Three signal lamps on the front of an outdoor electrical box need a clear cover that keeps rain off them. The lamps are at 22.5 mm pitch, 15.5 mm in diameter, and stand 4.5 mm out from the wall; around them lies a foam seal, 70 × 27 mm outside and 3.5 mm wide, squeezed to 2 mm. A frame holds the cover from in front, pressing on it 3.5 mm from the wall through a lip around an opening of 68.4 × 22.4 mm with 2.7 mm corners, and its face is 8.5 mm from the wall, where the cover should end flush; 2,000 a year.

UV-stabilised polycarbonate is clear and tough enough for an exposed front, where the plain grade would yellow and turn brittle in the sun, and injection moulding gives the flange and the raised face in one shot from a simple two-plate tool, polished for clarity.

The cover is a shallow tray with 1.5 mm walls throughout, so it cools evenly. Its raised part is 68 × 22 mm and fits the frame's opening with 0.2 mm all round. It is 6.5 mm high and, standing on the 2 mm seal, ends flush with the frame. Inside, the ceiling lies 7 mm from the wall and clears the lamps by 2.5 mm.

A 70 × 27 mm flange, 1.5 mm thick, matches the seal's outline and fills the space between the seal and the frame's lip, which presses it down. The sides have 1° of draft to leave the mould, and the front edge is rounded to 2 mm.

CAD program (CadQuery, mm):

```python
"""Window. It lies on the back of its flange: z = 0 is 2 mm from the wall, on the squeezed seal, and z points to the front."""

import cadquery as cq

BEZEL_DEEP = 8.5
WINDOW_W = 68
WINDOW_H = 22
WINDOW_R = 2.5
SHELL, SHELL_R, DRAFT = 1.5, 2, 1  # moulded wall
RIM_W, RIM_H = 70, 27  # the window's flange and its seal
SEAL_SET = 2
WINDOW_DEEP = BEZEL_DEEP - SEAL_SET


def drafted(w, h, r, z0, z1, top_r=0):
    """A rounded block that narrows upward by the mould's draft."""
    profile = cq.Sketch().rect(w, h).vertices().fillet(r)
    part = (
        cq.Workplane("XY", origin=(0, 0, z0))
        .placeSketch(profile)
        .extrude(z1 - z0, taper=DRAFT)
    )
    if top_r:
        part = part.faces(">Z").edges().fillet(top_r)
    return part


def window_form():
    rim = drafted(RIM_W, RIM_H, WINDOW_R, 0, SHELL)
    return rim.union(drafted(WINDOW_W, WINDOW_H, WINDOW_R, 0, WINDOW_DEEP, SHELL_R))


result = window_form().cut(
    drafted(
        WINDOW_W - 2 * SHELL,
        WINDOW_H - 2 * SHELL,
        WINDOW_R - SHELL,
        0,
        WINDOW_DEEP - SHELL,
        SHELL_R - SHELL,
    )
)
```
